This is the left of two plates that form the cranked lever in a toggle clamp. A cylinder rod swings the lever 48.5° about pivot A. Positions are rearward and up from A with the clamp closed, and widths are from the mid-plane.

- A (0, 0) and D (10, 53): 7.5 mm pivot necks, held fast in this plate. The members inside reach 10.25 mm out.
- E (45, 68): a 6 mm pin through the rod's tongue, which is 10 mm thick.
- Pivot heads of 10 mm diameter, at (6.4, 32) and (30, 24) when closed, stand out to 12.05 mm. The lever sweeps across them.

Each plate takes 2.9 kN in tension between A and D, and up to 204 N at E. The surroundings are a welding fixture with coolant. Yearly need: 2,000.

The plate has to lie at three distances from the middle, so I joggle one sheet instead of stacking spacers. It is 4 mm S355, laser cut, formed in one die, then reamed and zinc plated.

At A and D its inner face is 10.5 mm out, 0.25 mm clear of the members inside. Between them it bulges 2.2 mm further, to 12.7, and passes the pivot head at (6.4, 32) with 0.65 mm to spare. The head at (30, 24) reaches under the slope at the bulge's upper end, where 0.47 mm is left. Toward E it steps in to 5.25 mm and runs beside the tongue, which keeps the pin short.

The tightest section is across the hole at A. The eye there is 15 mm wide, so 7.5 mm of metal remains, and 2,900 N on 30 mm² is 97 MPa. The bulge, 2.2 mm off the line of pull, adds up to 155 MPa of bending to 47. The eyes at D and E have 8.5 mm radius. A 10 mm radius fills the inside of the knee.

CAD program (build123d, mm):

```python
"""Lever left. x runs rearward, y up and z out from the mid-plane; the origin is 22 mm below pivot A."""

import math
from build123d import *

PIVOT_A = (0, 22)  # lever on base
PIVOT_B = (30, 46)  # arm on base
PIVOT_D = (10, 75)  # link on lever
PIVOT_E = (45, 90)  # rod end on lever
ARM_T, TOGGLE_T = 6, 4  # each arm half; base, link and lever: sized for 2 kN at the bolt, 5.8 kN in the link
SIDE_PLAY = 0.25
FORK_IN = ARM_T + SIDE_PLAY  # inner faces of base and link
FORK_OUT = FORK_IN + TOGGLE_T
LEVER_IN = FORK_OUT + SIDE_PLAY
LEVER_OUT = LEVER_IN + TOGGLE_T
TOGGLE_BEND_R = 4
RUN_ON = 12  # how far the form of a die runs on past its plate
RIVET_D = 7.5
PIN_D = 6
LEAD_IN = 0.3
LEVER_R, LEVER_FOOT_R, KNEE_R = 8.5, 7.5, 10
LEVER_BULGE = 2.2  # clears the two pivot heads that the lever sweeps across
LEVER_JOGGLES = (6.5, 13, 39.5, 46.5)  # from A toward D
TAIL_JOGGLE = (16, 27)  # from D toward E
TONGUE_T = 10
TAIL_IN = TONGUE_T / 2 + SIDE_PLAY
TAIL_OUT = TAIL_IN + TOGGLE_T
TAIL_L = math.dist(PIVOT_D, PIVOT_E)


def outline(corners):
    """A plate's outline, anticlockwise: (x, y, r) is a rounded corner and ((x, y), r) an eye, hollow if r < 0."""
    eyes = [(Vector(c[0]), c[1]) if len(c) == 2 else (Vector(c[:2]), 0) for c in corners]
    sides = []
    for (p, r), (q, s) in zip(eyes, eyes[1:] + eyes[:1]):
        way = math.atan2(q.Y - p.Y, q.X - p.X) + math.asin((r - s) / (q - p).length)
        out = Vector(math.sin(way), -math.cos(way))
        sides.append((p + out * r, q + out * s))
    with BuildSketch() as sketch:
        with BuildLine():
            for (start, end), (following, _) in zip(sides, sides[1:] + sides[:1]):
                Line(start, end)
                if (following - end).length > 1e-6:
                    TangentArc(end, following, tangent=end - start)
        make_face()
        for x, y, r in (c for c in corners if len(c) == 3 and c[2]):
            fillet(sketch.vertices().sort_by_distance((x, y, 0))[0], r)
    return sketch.sketch


def strip(points, thickness, radius):
    """The section of a bent sheet: points follow one face, and the metal lies to their left."""
    points = [Vector(p) for p in points]
    ways = [(q - p).normalized() for p, q in zip(points, points[1:])]
    face, back = [], []
    for p, before, after in zip(points, ways[:1] + ways, ways + ways[-1:]):
        turn = before.cross(after).Z
        q = p + Vector(0, 0, thickness).cross(before + after) / (1 + before.dot(after))
        radii = (0, 0) if abs(turn) < 1e-9 else (radius + thickness, radius)[::1 if turn > 0 else -1]
        face.append((p.X, p.Y, radii[0]))
        back.append((q.X, q.Y, radii[1]))
    return outline(face + back[::-1])


def half_section(points):
    """Half the section of a round piece, from (diameter, z) points; a third number bows the way there to that radius."""
    with BuildSketch(Plane.XZ) as sketch:
        with BuildLine():
            for p, q in zip(points, points[1:] + points[:1]):
                ends = (p[0] / 2, p[1]), (q[0] / 2, q[1])
                RadiusArc(*ends, q[2]) if len(q) == 3 else Line(*ends)
        make_face()
    return sketch.sketch


def edge_on(start, end):
    """The plane that stands on the line from start to end, with the plate's z upward."""
    way = (Vector(end) - Vector(start)).normalized()
    return Plane(origin=start, x_dir=way, z_dir=way.cross(Vector(0, 0, 1)))


def eye(place, d, inner, outer):
    """A pivot hole between two faces of a plate, with a lead-in at each mouth."""
    mouth = d + 2 * LEAD_IN + 1
    return Pos(place) * turned([(0, outer + 0.5), (mouth, outer + 0.5), (d, outer - LEAD_IN), (d, inner + LEAD_IN), (mouth, inner - 0.5), (0, inner - 0.5)])


def lever_form():
    """Sheet that bulges out between A and D, and steps in toward the rod end between D and E."""
    past, knee = LEVER_R + RUN_ON, LEVER_JOGGLES[-1] + 2
    levels = (LEVER_IN, LEVER_IN + LEVER_BULGE, LEVER_IN + LEVER_BULGE, LEVER_IN)
    leg = [(-past, LEVER_IN), *zip(LEVER_JOGGLES, levels), (knee, LEVER_IN)]
    tail = [(-past, LEVER_IN), *zip(TAIL_JOGGLE, (LEVER_IN, TAIL_IN)), (TAIL_L + past, TAIL_IN)]
    along_leg = edge_on(PIVOT_A, PIVOT_D)
    with BuildPart() as form:
        extrude(edge_on(PIVOT_D, PIVOT_E) * strip(tail, TOGGLE_T, TOGGLE_BEND_R), past, both=True)
        split(bisect_by=Plane(along_leg.origin + along_leg.x_dir * knee, z_dir=along_leg.x_dir))
        extrude(along_leg * strip(leg, TOGGLE_T, TOGGLE_BEND_R), past, both=True)
    return form.part


def lever_outline(foot=PIVOT_A, tail=PIVOT_E):
    with BuildSketch() as sketch:
        add(outline([(foot, LEVER_FOOT_R), (PIVOT_D, LEVER_R)]))
        add(outline([(PIVOT_D, LEVER_R), (tail, LEVER_R)]))
        fillet(sketch.vertices().sort_by_distance((*PIVOT_B, 0))[0], KNEE_R)
    return sketch.sketch


def turned(points):
    with BuildPart() as piece:
        revolve(half_section(points), Axis.Z)
    return piece.part


rivet_hole = RIVET_D

with BuildPart() as lever:
    add(lever_form())
    extrude(lever_outline(), LEVER_OUT + RUN_ON, dir=(0, 0, 1), mode=Mode.INTERSECT)
    add([eye(place, rivet_hole, LEVER_IN, LEVER_OUT) for place in (PIVOT_A, PIVOT_D)], mode=Mode.SUBTRACT)
    add(eye(PIVOT_E, PIN_D, TAIL_IN, TAIL_OUT), mode=Mode.SUBTRACT)

result = lever.part
```
